Inside a robot's elbow a toothed belt drives the hollow input shaft of the forearm's roll reducer. Design the driven pulley.

- Shaft end: diameter 54, flat face, six M4 threads 4.5 deep on a 45 circle.
- A cable tube, outside diameter 34, runs through the middle and rolls with the forearm.
- Belt: HTD 5M, 9 wide, from a 20-tooth pulley, flanged on both sides, on a motor that may turn at 6,000 rpm. The reducer input needs 3,083 rpm.
- Peak torque at the input: 2 N m.
- The belt is slipped on from the free end, with the pulley already bolted down.
- Dry, enclosed space.
- One per robot, 400 robots a year.

The tooth count is boxed in from both sides. Forty teeth would ask 3,083 × 40 / 20 = 6,167 rpm of the motor. Thirty-four would put the groove floors at radius 24.3, inside the outer edge of the screw holes at 24.75. Thirty-six teeth need 5,550 rpm and leave 1.2 mm between hole and groove.

The screw heads reach radius 26 and the tooth tips 28.1, so the belt slides on over the heads. For the same reason only the shaft side has a flange; the two flanges of the motor's pulley keep the belt from running off the free end. That flange reaches 3 mm over the shaft's end and centres the pulley on its 54 diameter.

The 36 bore clears the cable tube by 1 mm all round. The toothed width is 12 for a 9 mm belt.

Belt pull is only 2 / 0.0286 = 70 N, so 6061 is enough: turned, then grooved and drilled on the mill.

The model, in CadQuery:

```python
"""J4 pulley."""

import math
import cadquery as cq

BELT_PITCH = 5
TEETH = 36
PULLEY_WIDTH, PULLEY_FLANGE, PULLEY_GROOVE, PULLEY_DEPTH = 14, 2, 3, 2.16
CLEARANCE = {4: 4.5}
J4_INPUT_END, J4_INPUT_SCREWS, J4_BORE = 54, (4, 6, 45), 36


def pulley_radius(teeth):
    return round(teeth * BELT_PITCH / (2 * math.pi) - 0.572, 2)


def groove_path(teeth):
    """Centres of a round of the groove's width that goes in along one flank and out along the other."""
    radius = pulley_radius(teeth)
    return [(radius + 2.5, -0.9), (radius - PULLEY_DEPTH + PULLEY_GROOVE / 2, 0), (radius + 2.5, 0.9)]


def pulley_profile(teeth, bore, pilot):
    """z = 0 is the face that seats; the flange lies on that side. With a pilot it reaches over the shaft's end."""
    radius, back = pulley_radius(teeth), -3
    return [
        (bore / 2, 0),
        (pilot / 2, 0),
        (pilot / 2, back),
        (radius + 2.5, back),
        (radius + 2.5, PULLEY_FLANGE),
        (radius, PULLEY_FLANGE),
        (radius, PULLEY_WIDTH),
        (bore / 2, PULLEY_WIDTH),
    ]


def pulley():
    """Toothed for an HTD 5M belt, with one groove on +X."""
    # the end rims, both rims of the bore and both rims of the flange
    outer_corners = (
        cq.selectors.StringSyntaxSelector("<Z or >Z")
        + cq.selectors.RadiusNthSelector(0)
        + cq.selectors.RadiusNthSelector(-1)
    )
    wheel = (
        cq.Workplane("XZ")
        .polyline(pulley_profile(TEETH, J4_BORE, J4_INPUT_END))
        .close()
        .revolve(360, (0, 0, 0), (0, 1, 0))
        .edges(outer_corners)
        .chamfer(0.3)
    )
    groove = (
        cq.Workplane("XY")
        .workplane(offset=PULLEY_FLANGE)
        .polyline(groove_path(TEETH))
        .close()
        .offset2D(PULLEY_GROOVE / 2)
        .extrude(PULLEY_WIDTH)
        .val()
    )
    grooves = cq.Workplane("XY").polarArray(0, 0, 360, TEETH).eachpoint(lambda loc: groove.moved(loc))
    return wheel.cut(grooves)


def make_j4_pulley():
    screw, count, circle = J4_INPUT_SCREWS
    return (
        pulley()
        .faces(">Z")
        .workplane(origin=(0, 0, PULLEY_WIDTH))
        .polarArray(circle / 2, 180 / count, 360, count)
        .hole(CLEARANCE[screw])
    )


result = make_j4_pulley()
```
